- Carries a small air gripper on a robot bracket and brings the air in. Datum: top face of the gripper's head, up positive.
- Below: an M10 x 1 seat in aluminium, threaded to -12, drilled to -13.5, with the air chamber under it. An O-ring 10 x 1 lies in a recess 12.2 mm across and 0.8 mm deep, to be squeezed from above.
- A side inlet, 5 mm across, meets the seat at -6. Its air must reach the chamber whatever angle the shank ends up at.
- Above: a bracket up to 6 mm thick with a 14.5 mm hole, between two M14 x 1 nuts 4.5 mm thick.
- On top: an M5 hose fitting with 5 mm of thread, sealing on a 9 mm washer.
- Tightened to 12 N m by a stud driver on its M14 thread, and held in the seat by high-strength thread locker, so that it stays put when the nuts are undone. The moving load is about 25 N, plus knocks; the nuts are undone at every hire.
- Room: up to +30.
- 500 a year.

Nuts that come off at every hire would soon wear an aluminium thread, so this is free-cutting steel, turned from bar and nickel plated against rust.

- The M14 x 1 stem is 19 mm tall. Two nuts and a 6 mm bracket take 15 mm; the first 2 mm above the shoulder stay plain.
- The shoulder presses the O-ring into its recess. An undercut 1.5 mm wide behind it lets it seat fully.
- The M10 x 1 spigot is 10.5 mm long and stops short of the seat's last threads.
- A groove 8 mm across and 2.5 mm wide runs round the spigot at -6. A 2 mm cross hole joins it to the 3 mm air way, so the side inlet works at any angle. Thread locker goes only on the thread below the groove, to keep the cross hole clear.
- The M5 port is 6.5 mm deep for a 5 mm thread, and the flat end round it seats the washer.

CAD program (CadQuery, mm):

```python
"""Shank."""

import cadquery as cq

BODY_H = 56.5
EDGE_BREAK = 0.3
DRILL_POINT = 140
PORT_Z = 50.5
PORT_D, PORT_PITCH = 5, 0.8  # ISO 261 M5 air port
PORT_DRILL_D = PORT_D - PORT_PITCH
SEAT_D, SEAT_PITCH, SEAT_DEPTH = 10, 1, 12  # ISO 261 M10 x 1, for the shank's spigot
SHANK_D = 14
SHANK_H = 19
SHANK_CHAMFER = 0.7
SHANK_BORE_D = 3
SHANK_PORT_DEPTH = 6.5
SHANK_DRILL_DEPTH = 9
SPIGOT_L = SEAT_DEPTH - 1.5 * SEAT_PITCH  # screwed into the head at 12 N m
UNDERCUT_D, UNDERCUT_W = 8.4, 1.5  # lets the shoulder seat
GALLERY_D, GALLERY_W = 8, 2.5  # leads the side inlet's air round the spigot, however it comes to stand
GALLERY_Z = PORT_Z - BODY_H
GALLERY_LEAD = 0.6  # chamfer where the thread starts again
CROSS_HOLE_D = 2  # from the gallery into the air way

rim, spigot = SHANK_D / 2, SEAT_D / 2
shank = (
    cq.Workplane("XZ")
    .polyline([
        (0, -SPIGOT_L), (spigot - SHANK_CHAMFER, -SPIGOT_L), (spigot, SHANK_CHAMFER - SPIGOT_L), (spigot, 0), (rim, 0),
        (rim, SHANK_H - SHANK_CHAMFER), (rim - SHANK_CHAMFER, SHANK_H), (0, SHANK_H),
    ])
    .close()
    .revolve(360, (0, 0), (0, 1))
)

# Undercut and air gallery in the spigot's thread
undercut = (
    cq.Workplane("XZ")
    .polyline([(UNDERCUT_D / 2, -UNDERCUT_W), (rim, -UNDERCUT_W), (rim, 0), (UNDERCUT_D / 2, 0)])
    .close()
    .revolve(360, (0, 0), (0, 1))
)
gallery_bottom, gallery_top = GALLERY_Z - GALLERY_W / 2, GALLERY_Z + GALLERY_W / 2
gallery = (
    cq.Workplane("XZ")
    .polyline([
        (GALLERY_D / 2, gallery_bottom), (rim, gallery_bottom), (rim, gallery_top + GALLERY_LEAD),
        (spigot, gallery_top + GALLERY_LEAD), (spigot - GALLERY_LEAD, gallery_top), (GALLERY_D / 2, gallery_top),
    ])
    .close()
    .revolve(360, (0, 0), (0, 1))
)
shank = shank.cut(undercut).cut(gallery)

# Air port, air way and cross hole
shank = (
    shank
    .faces(">Z").workplane(origin=(0, 0, 0))
    .cskHole(PORT_D, PORT_D + 2 * EDGE_BREAK, 90, SHANK_PORT_DEPTH)
    .faces(">Z").workplane(origin=(0, 0, 0))
    .hole(PORT_DRILL_D, SHANK_DRILL_DEPTH)
    .faces(">Z").workplane(offset=-SHANK_DRILL_DEPTH, origin=(0, 0, 0))
    .cskHole(SHANK_BORE_D, PORT_DRILL_D, DRILL_POINT)
    .faces("<Z").workplane(origin=(0, 0, 0))
    .cskHole(SHANK_BORE_D, SHANK_BORE_D + 2 * EDGE_BREAK, 90, SHANK_H)
)
cross_hole = cq.Workplane("XZ", origin=(0, 0, GALLERY_Z)).circle(CROSS_HOLE_D / 2).extrude(rim, both=True)

result = shank.cut(cross_hole)
```
